Coolant must not creep under the power connector of a machine-tool motor. Design the seal between the connector and the motor's casting, 3,000 a year.

The casting offers a machined flat with a 36 mm hole. Four M3 screws stand around it at the corners of a 34.9 mm square, centred on the hole. The connector has a flange 44.5 mm square and 3.2 mm thick, with 3 mm corner radii, and a 34.9 mm barrel that drops through the hole. The screws pull the flange down evenly. The surface reaches about 80 °C, with oil and coolant on it, and the joint is opened now and then for service.

Both faces are flat, so a flat sheet seals them and neither part needs a groove. Nitrile stands the oil, the coolant and 80 °C.

I take 1 mm sheet, which the screws squeeze to about 0.85 mm. The outline follows the connector's flange, 44.5 mm square with 3 mm corners, so no rubber stands out to be torn. The 36 mm opening matches the hole in the casting and leaves the barrel 0.55 mm all round. The narrowest sealing band, at the middle of each side, is 4.25 mm wide. The four screw holes are 3.4 mm, with about 5 mm of rubber between each and the opening.

A steel-rule die cuts outline, opening and holes in one stroke, so they stay in line with each other.

CAD program (CadQuery, mm):

```python
"""Power gasket."""

import cadquery as cq

CLEAR = {3: 3.4, 4: 4.5, 5: 5.5, 6: 6.6, 8: 9}  # ISO 273 clearance holes
POWER = dict(flange=44.5, holes=34.9, hole=36)
SHELL_CORNER_R = 3
SHELL_M = 3
GASKET_T = 1


def four(x, y):
    """A point, and the same point in the other three quarters."""
    return [(x, y), (-y, x), (-x, -y), (y, -x)]


def shell_holes(size):
    return four(size["holes"] / 2, size["holes"] / 2)


def shell_flange(size, thickness):
    return (
        cq.Workplane("XY")
        .rect(size["flange"], size["flange"])
        .extrude(thickness)
        .edges("|Z")
        .fillet(SHELL_CORNER_R)
        .faces(">Z")
        .workplane(origin=(0, 0, thickness))
        .pushPoints(shell_holes(size))
        .hole(CLEAR[SHELL_M])
    )


size = POWER

sheet = (
    shell_flange(size, GASKET_T)
    .faces(">Z")
    .workplane(origin=(0, 0, GASKET_T))
    .hole(size["hole"])
)

result = sheet
```
